The head of a rotary sprinkler needs a centre piece that joins one feed spindle to three arms. Take the top face of the fixed sleeve below it as datum; the piece rests there when the water is off.

- The sleeve is 17 mm across, with a recess of 13.5 mm, 9 mm deep.
- The spindle has a 10.5 mm long M10 x 0.75 end above an 11.35 mm shoulder, which lies 8.5 mm below the datum. It is tightened to 3 N m and seals dry on the shoulder.
- Three 9 mm tubes lie 120 degrees apart, 9 mm above the datum. Their ends are 3.5 mm from the axis. The first 4.25 mm of each is threaded M9 x 0.5, and the rest is plain. They are set with sealant.
- A knock puts 3.8 N m of bending on one tube at its root. A hand presses on top with 150 N. Water reaches 6 bar.
- A spanner must hold it. It is seen from above, outdoors.
- 100,000 a year.

Hexagon brass bar, 19 mm across flats, gives spanner faces and three flats at 120 degrees for the tubes, without milling. It is turned, cross-drilled and chrome plated.

A 13 mm boss reaches 8.5 mm down into the recess. It gives the spindle's thread its length without a taller head. The chamber is tapped 12.75 mm deep, three pitches past the spindle's tip, so the shoulder always seats first. A 10.1 mm countersink starts the thread and leaves a sealing ring.

Each port has a plain socket, 9.1 mm across and 2 mm deep, ahead of its thread. The tube's full wall, not its thread, therefore meets the bending at the face. The tapped part stops 6.8 mm deep, 2.7 mm from the axis; 9 mm ports would run into each other at 2.6 mm. The 8.5 mm drillings go on to the axis and join over the chamber. Chamfers at top and bottom take off the hexagon's sharp corners.

CAD program (CadQuery, mm):

```python
"""Hub."""

import cadquery as cq
import math

SPIGOT_D, SPIGOT_PITCH, SPIGOT_DRILL = 10, 0.75, 9.25  # M10x0.75, dry against its shoulder
ARM_D = 9
ARM_DRILL = 8.5
SPIGOT_L = 10.5
ARMS = 3
HUB_AF, HUB_H, HUB_FACE_D, HUB_CROWN, HUB_HEEL, PORT_Z = 19, 15, 18.8, 2.6, 1.2, 9
BOSS_D, BOSS_L = 13, 8.5  # under the hub
HUB_DRILLED, HUB_SINK_D = 14, 10.1
PORT_SINK_D = 9.8
SOCKET_D, SOCKET_L, PORT_TAPPED = 9.1, 2, 6.8  # a plain socket carries the arm's full wall ahead of its thread
HUB_CORNER = HUB_AF / 2 / math.cos(math.radians(30))
HUB_TAPPED = SPIGOT_L + 3 * SPIGOT_PITCH
FLATS = [math.radians(30 + k * 360 / ARMS) for k in range(ARMS)]
PORTS = [
    cq.Plane(
        origin=(HUB_AF / 2 * math.cos(flat), HUB_AF / 2 * math.sin(flat), PORT_Z),
        xDir=(0, 0, 1),
        normal=(math.cos(flat), math.sin(flat), 0),
    )
    for flat in FLATS
]


def drill_point(d):
    """Height of a 118 degree drill's point."""
    return d / 2 / math.tan(math.radians(59))


# turned outline round the blind, tapped chamber
roof, tapped = HUB_DRILLED - BOSS_L, HUB_TAPPED - BOSS_L
turned = (
    cq.Workplane("XZ")
    .polyline([
        (SPIGOT_D / 2, -BOSS_L + (HUB_SINK_D - SPIGOT_D) / 2),
        (HUB_SINK_D / 2, -BOSS_L),
        (BOSS_D / 2, -BOSS_L),
        (BOSS_D / 2, 0),
        (HUB_FACE_D / 2, 0),
        (HUB_CORNER, HUB_HEEL),
        (HUB_CORNER, HUB_H - HUB_CROWN),
        (HUB_FACE_D / 2, HUB_H),
        (0, HUB_H),
        (0, roof + drill_point(SPIGOT_DRILL)),
        (SPIGOT_DRILL / 2, roof),
        (SPIGOT_DRILL / 2, tapped),
        (SPIGOT_D / 2, tapped),
    ])
    .close()
    .revolve(360, (0, 0), (0, 1))
)

hub = (
    cq.Workplane("XY", origin=(0, 0, -BOSS_L))
    .polygon(6, 2 * HUB_CORNER)
    .extrude(BOSS_L + HUB_H)
    .intersect(turned)
)

for port in PORTS:
    hub = (
        hub.copyWorkplane(cq.Workplane(port))
        .pushPoints([(0, 0)])
        .cboreHole(ARM_DRILL, ARM_D, PORT_TAPPED, depth=HUB_AF / 2)
        .pushPoints([(0, 0)])
        .cskHole(SOCKET_D, PORT_SINK_D, 90, depth=SOCKET_L)
    )

result = hub
```
